- Holds one pipette upright on a sloping sheet, so that a robot always finds it in the same place and turned the same way.
- Datum: the pipette's axis, at the underside of its collar; x points away from the robot.
- Pipette: about 80 g, body 28 mm, collar 38 mm. A finger hook 14 mm wide points along +x and reaches 9 mm below the collar.
- The robot brings it in from -x, a few millimetres high, and lowers it.
- Sheet: 2 mm thick, falling at 56° toward +x. Its upper face is 25.4 mm below the datum at x = 0, and its free edge is at x = -16.
- The sheet has a 30 mm notch for the body, and 3.4 mm holes at x 9, y ±22.5, square to its face.
- Neighbouring places are 54 mm apart.
- Drips of water; 72 a year.

A flat collar on a 56° slope would hang crooked, so the seat is a wedge: sloping below, level on top.

The collar rests in a round recess of 38.6 mm, 3 mm deep, with a chamfered edge that leads it in. The robot therefore has to lift it only just over 3 mm. A 30 mm slot, open toward the robot, lets the body in with 1 mm to spare each side.

At the back, a slot of 14.6 mm takes the finger hook. With only 0.6 mm of play, it keeps the pipette from turning.

The width is 53 mm, which leaves 1 mm to the next seat and 7 mm of wall beside the recess.

Milling this would take several set-ups at odd angles. Laser-sintered PA12 needs neither those nor a mould, and water doesn't harm it. Two blind holes of 2.2 mm, square to the slope, take tapping screws from under the sheet.

The part in CadQuery (millimetres):

```python
"""Rack seat."""

import math
import cadquery as cq

RACK_X = 450
COMB_TIP_X = 385
UPPER_COMB = (1110, 56)
RACK_PIPETTE_X = 401
NOTCH_PLAY = 2
RACK_HANG_Z, SEAT_W, SEAT_RIM, SEAT_WALL, SEAT_CLEAR = 1208, 53, 3, 5, 0.6  # the level seats under the pipettes' collars
SEAT_SCREW_X = 9
SEAT_SCREW_PITCH = 45
SEAT_PILOT = (2.2, 9)
FAMILIES = {"Jaw": 28, "Slim jaw": 24, "Wide jaw": 34}  # the pipette body that each tool grips
COLLAR = (38, 6)
HOOK_W, HOOK_DROP = 14, 9  # the pipette's finger hook

SEATS = {"Rack seat": FAMILIES["Jaw"], "Slim rack seat": FAMILIES["Slim jaw"], "Wide rack seat": FAMILIES["Wide jaw"]}  # the pipette body that each takes
COMB_LEAN = math.radians(UPPER_COMB[1])
COMB_UP = cq.Vector(math.sin(COMB_LEAN), 0, math.cos(COMB_LEAN))


def comb_z(x):
    """Height of the sloping sheet's upper face above the seat's floor, at x from the pipette's axis."""
    return UPPER_COMB[0] + (RACK_X - RACK_PIPETTE_X - x) * math.tan(COMB_LEAN) - RACK_HANG_Z


def rack_seat(body_d):
    """A wedge on the sloping sheet; its origin is on the pipette's axis, in its level floor.

    The pipette hangs plumb by its collar in the recess, and the slot for its finger hook keeps it from turning."""
    recess, way = body_d + COLLAR[0] - FAMILIES["Jaw"] + SEAT_CLEAR, body_d + NOTCH_PLAY
    front, back = COMB_TIP_X - RACK_PIPETTE_X, recess / 2 + SEAT_WALL
    heel = comb_z(back - 2)
    wedge = (
        cq.Workplane("XZ")
        .polyline([(front, comb_z(front)), (back - 2, heel), (back, heel), (back, SEAT_RIM), (front, SEAT_RIM)])
        .close()
        .extrude(SEAT_W / 2, both=True)
    )
    # the collar's recess, with a 1 mm lead-in at its rim
    collar = (
        cq.Workplane("XZ")
        .polyline([(0, 0), (recess / 2, 0), (recess / 2, SEAT_RIM - 1), (recess / 2 + 1, SEAT_RIM), (0, SEAT_RIM)])
        .close()
        .revolve(360, (0, 0), (0, 1))
    )
    # the body's way in from the front
    notch = (
        cq.Workplane("XY", origin=(0, 0, heel))
        .moveTo(front, -way / 2)
        .lineTo(0, -way / 2)
        .threePointArc((way / 2, 0), (0, way / 2))
        .lineTo(front, way / 2)
        .close()
        .extrude(SEAT_RIM - heel)
    )
    hook = cq.Workplane("XY", origin=(0, 0, -HOOK_DROP)).box(
        back, HOOK_W + SEAT_CLEAR, HOOK_DROP + SEAT_RIM, centered=(False, True, False)
    )
    pilot_d, pilot_depth = SEAT_PILOT
    pilots = (
        cq.Workplane(cq.Plane(origin=(SEAT_SCREW_X, 0, comb_z(SEAT_SCREW_X)), xDir=(0, 1, 0), normal=COMB_UP))
        .pushPoints([(-SEAT_SCREW_PITCH / 2, 0), (SEAT_SCREW_PITCH / 2, 0)])
        .circle(pilot_d / 2)
        .extrude(pilot_depth)
    )
    return wedge.cut(collar).cut(notch).cut(hook).cut(pilots)


result = rack_seat(SEATS["Rack seat"])
```
